This housing is the fixed neck of a drone camera's pan joint, between the aircraft's plug and the motor. Take the motor flange's seat as z 0, upward to the aircraft: the flange is 32.96 mm across with a 21 mm boss rising 2 mm, four M2 threads on a 26.4 mm circle at 60, 120, 240 and 300°, two for the plug's long screws on 25 mm at 2 and 178°, and a slot of 5.6 x 3 mm for the motor's lead plug at 149° on 27 mm. A 32.4 mm rotor turns below. Above lie a 31.8 mm insulating film and the plug, with a 31.8 mm spigot and its seat at z 4.7, ringed by a 40 mm gasket. A floating stop ring, 33.4 to 37.7 mm across, has its top at z -13 and a 15° lug up to -11.5, which must meet a 15° stop here, centred at 90°. The joint carries 5.6 N m, outdoors in splashes; 4,000 are needed a year.

Nearly everything here is round about one axis, so I turn it from 6061-T6 bar, from both ends. The motor side is bored to 33 mm: that centres the flange and leaves 0.3 mm round the rotor, a gap that holds back splashes without rubbing. The neck is 36.5 mm outside, a 1.75 mm wall.

A 2 mm web takes the flange. Its four countersinks are 1.15 mm deep, so the heads lie flush under the film and 0.85 mm of metal remains. The pocket above it is 32 mm across and also centres the plug's spigot. The collar widens to 42 mm to hold a 40.2 mm gasket recess, 0.6 mm deep.

The rim ends at z -11.2, which clears the ring's lug by 0.3 mm. Only a tongue 4.3 mm wide is left longer, to z -12.7: about 15° at this radius, and 0.3 mm above the ring. Two shallow grooves and a drilled index dot mark the neck.

CAD program (CadQuery, mm):

```python
"""Yaw housing, drawn about its axis, z up to the aircraft. The motor flange's seat, z 0 in the brief, is at z 111.2 here."""

import math
import cadquery as cq

M2_CLEAR = 2.2
M2_SINK = 4.5
LEAD_IN = 0.3
FLANGE_END = 15.2
WEB_END = 17.2
MOTOR_BORE = 33  # the narrow gap round the rotor is the seal against splashes: nothing rubs
WEB_HOLE = 21.2
STATOR_PCD, DRIVER_PCD, DRIVER_SKEW = 26.4, 25, 2  # with the skew, boards and plug plate fit one way round only
LEAD_PCD, LEAD_ANGLE, LEAD_SLOT = 27, 149, (5.6, 3)  # the motor's plug passes through the slot


def ring_of(d, angles):
    return [(d / 2 * math.cos(math.radians(a)), d / 2 * math.sin(math.radians(a))) for a in angles]


STATOR_SCREWS = ring_of(STATOR_PCD, (60, 120, 240, 300))
DRIVER_SCREWS = ring_of(DRIVER_PCD, (DRIVER_SKEW, 180 - DRIVER_SKEW))
YAW_FACE = 96
STOP_RING_Z = (97, 98.2)
STOP_GAP = 0.3
HOUSING_LUG_W = 4.3
NECK_D = 36.5
NECK_Z = (100, 112)
NECK_GROOVES = (101.3, 106.8)
COLLAR_D, COLLAR_Z = 42, (113.3, 116.5)
BOARD_BORE, SEAT_LEAD_IN = 32, 0.2
SEAL_OD = 40
SEAL_RECESS = 0.6
INDEX_ANGLE, INDEX_Z, INDEX = 150, 110, (2, 0.2, 0.6)  # the dot under the narrowest of the plug's own lugs, which shows how to turn it into the aircraft: across, depth, and its drill's point
PLUG_SEAT = COLLAR_Z[1] - SEAL_RECESS


def turned(points):
    """A solid revolved about z from (diameter, position) points."""
    return cq.Workplane("XZ").polyline([(d / 2, z) for d, z in points]).close().revolve(360, (0, 0), (0, 1))


HOUSING_LUG_Z = STOP_RING_Z[1] + STOP_GAP
NECK_GROOVE = (0.5, 0.3)
HOUSING_OUTSIDE = [(NECK_D, HOUSING_LUG_Z), (NECK_D, NECK_Z[1]), (COLLAR_D, COLLAR_Z[0]), (COLLAR_D, COLLAR_Z[1] - LEAD_IN), (COLLAR_D - 2 * LEAD_IN, COLLAR_Z[1])]
HOUSING_INSIDE = [(SEAL_OD + 0.2, COLLAR_Z[1]), (SEAL_OD + 0.2, PLUG_SEAT), (BOARD_BORE + 2 * SEAT_LEAD_IN, PLUG_SEAT), (BOARD_BORE, PLUG_SEAT - SEAT_LEAD_IN), (BOARD_BORE, YAW_FACE + WEB_END), (0, YAW_FACE + WEB_END),
                  (0, YAW_FACE + FLANGE_END), (MOTOR_BORE, YAW_FACE + FLANGE_END), (MOTOR_BORE, HOUSING_LUG_Z + LEAD_IN), (MOTOR_BORE + 2 * LEAD_IN, HOUSING_LUG_Z)]

housing = turned(HOUSING_OUTSIDE + HOUSING_INSIDE)

width, depth = NECK_GROOVE
for z in NECK_GROOVES:
    housing = housing.cut(turned([(NECK_D - 2 * depth, z), (NECK_D, z), (NECK_D, z + width), (NECK_D - 2 * depth, z + width)]))

d, deep, tip = INDEX
index_dot = (
    cq.Workplane("XY", origin=(0, 0, INDEX_Z))
    .polyline([(NECK_D / 2 + deep, 0), (NECK_D / 2 + deep, d / 2), (NECK_D / 2 - deep, d / 2), (NECK_D / 2 - deep - tip, 0)])
    .close()
    .revolve(360, (0, 0), (1, 0))
    .rotate((0, 0, 0), (0, 0, 1), INDEX_ANGLE)
)
housing = housing.cut(index_dot)

# All of the rim is cut back but the stop's lug
rim = cq.Workplane("XY", origin=(0, 0, NECK_Z[0])).circle(COLLAR_D / 2).extrude(-2)
lug = cq.Workplane("XY", origin=(0, 0, NECK_Z[0])).center(0, COLLAR_D / 2).rect(HOUSING_LUG_W, COLLAR_D).extrude(-2)
housing = housing.cut(rim.cut(lug))

# All that goes through the web: the hole for the motor's boss, four countersunk holes, two for the plug's long screws and the slot for the motor's lead plug
housing = (
    housing.copyWorkplane(cq.Workplane("XY", origin=(0, 0, YAW_FACE + WEB_END)))
    .pushPoints([(0, 0)])
    .hole(WEB_HOLE)
    .pushPoints(STATOR_SCREWS)
    .cskHole(M2_CLEAR, M2_SINK, 90)
    .pushPoints(DRIVER_SCREWS)
    .hole(M2_CLEAR)
    .polarArray(LEAD_PCD / 2, LEAD_ANGLE, 360, 1)
    .slot2D(*LEAD_SLOT, angle=90)
    .cutBlind(FLANGE_END - WEB_END)
)

result = housing
```
